Beside the hinge of a band saw's frame, a small sheet roof and a rubber flap keep off chips and coolant. They need a support on the hinge's cast knuckle.

Heights count from the hinge's axis, depths from the knuckle's front face.

- Knuckle: a flat front face with two M8 threads, 18 mm deep. One is 34 mm below the axis; the other is 62 mm below it and 16 mm farther out, away from the blade. The lug's top is 22 mm above the axis.
- Roof: 4 mm sheet, permanently joined to the support. Its underside lies 31 mm above the axis, and it reaches 36 mm forward.
- The flap's M6 bolt hangs through the roof 20 mm in front of the face. Keep clear of its head from 13 mm on.
- Load: a hand leaning on the roof's front edge, 200 N.
- 1,500 pieces a year.

Everything this support has to reach lies in one upright plane, so a straight piece of flat bar will do: S235, 40 × 8 mm, sawn to 108 mm, with two 9 mm holes. It needs no bending, and the roof is welded along its upper end.

The bar stands 9 mm higher than the lug, which brings the roof to its height. Each hole is 12 mm from the nearer long edge, so the screws' heads, 13 mm across flats, lie fully on the bar. Two screws also keep it from turning.

The load is small. A hand on the roof's edge has a lever of 32 mm to the middle of the bar, and bends it at a hole with 200 × 32 / (31 × 8² / 6) = 19 MPa. The 8 mm are there for the weld: they give the roof a seat with room for a seam, and still end 5 mm short of the space for the flap's bolt.

The part in FreeCAD (millimetres):

```python
"""Flap bracket. The hinge's axis lies at z = 639, the knuckle's front face at x = 0, and -y leads away from the blade."""

import FreeCAD as App
import Part
from FreeCAD import Vector

X = Vector(1, 0, 0)

CLEAR = {3: 3.4, 4: 4.5, 5: 5.5, 6: 6.6, 8: 9, 10: 11, 12: 12.5, 16: 16.5}
FLAP_BRACKET_T, FLAP_BRACKET_Y, FLAP_BRACKET_Z = 8, (-194, -154), (562, 670)
FLAP_BRACKET_SCREWS = [(-166, 605), (-182, 577)]

bracket = Part.makeBox(
    FLAP_BRACKET_T,
    FLAP_BRACKET_Y[1] - FLAP_BRACKET_Y[0],
    FLAP_BRACKET_Z[1] - FLAP_BRACKET_Z[0],
    Vector(0, FLAP_BRACKET_Y[0], FLAP_BRACKET_Z[0]),
)
for y, z in FLAP_BRACKET_SCREWS:
    bracket = bracket.cut(Part.makeCylinder(CLEAR[8] / 2, FLAP_BRACKET_T, Vector(0, y, z), X))

result = bracket
Part.show(result)
```
